Cover the middle of a towing vehicle's top. Two 30 mm pins rise through the cover to hold a cart, and grit mustn't get down beside them.

All positions are from the vehicle's centre. The cover lies on two side-wall flanges, with M4 threads at x = ±256, y = ±100 and ±300. The side covers' edges are at x = ±270, and the end hoods' at y = ±352.5. The side covers hang on a welded frame, and may be out by a millimetre.

The pins are at x = 0, y = ±300. Round each lies a rubber wiper, 38 mm outside and 4 mm thick, on a bush 2 mm under the cover. A plastic flange, 100 mm across, holds it down, with four M4 screws on an 86 mm circle, driven from above. A cart sensor with an M18 barrel looks up at x = 95, y = -255. 200 a year.

The pins are located by their bushes and the cover by its screws, so the two must not depend on each other. That is why the pin holes are 42 mm, 2 mm clear of the wiper all round. The flange is centred on the pin afterwards, and covers the gap.

The cover is a 536 × 704 mm plate of 2 mm DC01, laser-cut. It leaves 2 mm to each side cover, which takes up the frame's error and the paint, and 0.5 mm to each hood. Eight 5.5 mm holes for M4 screws give it 0.75 mm to shift.

With 2 mm of sheet over a 2 mm gap, the 4 mm wiper by itself ends level with the top, so the flange would only touch it and not press. Paint on the cover, or a bush that sits low, would then leave the wiper loose, and grit could creep round it. So before the flange is screwed down, 0.5 mm brass rings, 31 mm inside and 38 mm outside, go under the wiper until it stands at least 0.5 mm proud of the cover. One ring does it at the nominal sizes; a painted cover or a low bush takes another. The screws then pull the flange down on the wiper. The model doesn't have these rings yet; they must be added to it and to the parts list.

Two millimetres is too thin for a good thread, so the flange's screws go into clinch nuts, in four 5.4 mm holes at each pin. The sensor has a plain 18.3 mm hole and is held by its own two nuts.

The part in CadQuery (millimetres):

```python
"""Deck."""

import math
import cadquery as cq

SKIN = 2
DECK_HALF_W = 268
DECK_HALF_L = 352
PIN_Y = 300
CAP_PCD = 86
WIPER_D = 38  # rings under the wiper set it at least 0.5 proud of the deck, so that the flange presses on it
CART_SENSOR_AT = (95, -255)
CLINCH_HOLE = {3: 4.2, 4: 5.4, 5: 6.4, 6: 8.7}
COVER_HOLE = 5.5  # round an M4 screw: room for the welded frame's error
BOTH = (-1, 1)


def ring(pcd, count, start=0, centre=(0, 0)):
    turns = [math.radians(start + 360 * k / count) for k in range(count)]
    return [(centre[0] + pcd / 2 * math.cos(a), centre[1] + pcd / 2 * math.sin(a)) for a in turns]


DECK_SCREWS = [(s * 256, y) for s in BOTH for y in (-300, -100, 100, 300)]
CAP_SCREWS = ring(CAP_PCD, 4, 45)


def make_deck():
    return (
        cq.Workplane("XY")
        .rect(2 * DECK_HALF_W, 2 * DECK_HALF_L)
        .extrude(SKIN)
        .pushPoints(DECK_SCREWS)
        .circle(COVER_HOLE / 2)
        .cutThruAll()
        .pushPoints([(0, s * PIN_Y) for s in BOTH])
        .circle((WIPER_D + 4) / 2)
        .cutThruAll()
        .pushPoints([(x, y + s * PIN_Y) for x, y in CAP_SCREWS for s in BOTH])
        .circle(CLINCH_HOLE[4] / 2)
        .cutThruAll()
        .pushPoints([CART_SENSOR_AT])
        .circle(18.3 / 2)
        .cutThruAll()
    )


result = make_deck()
```
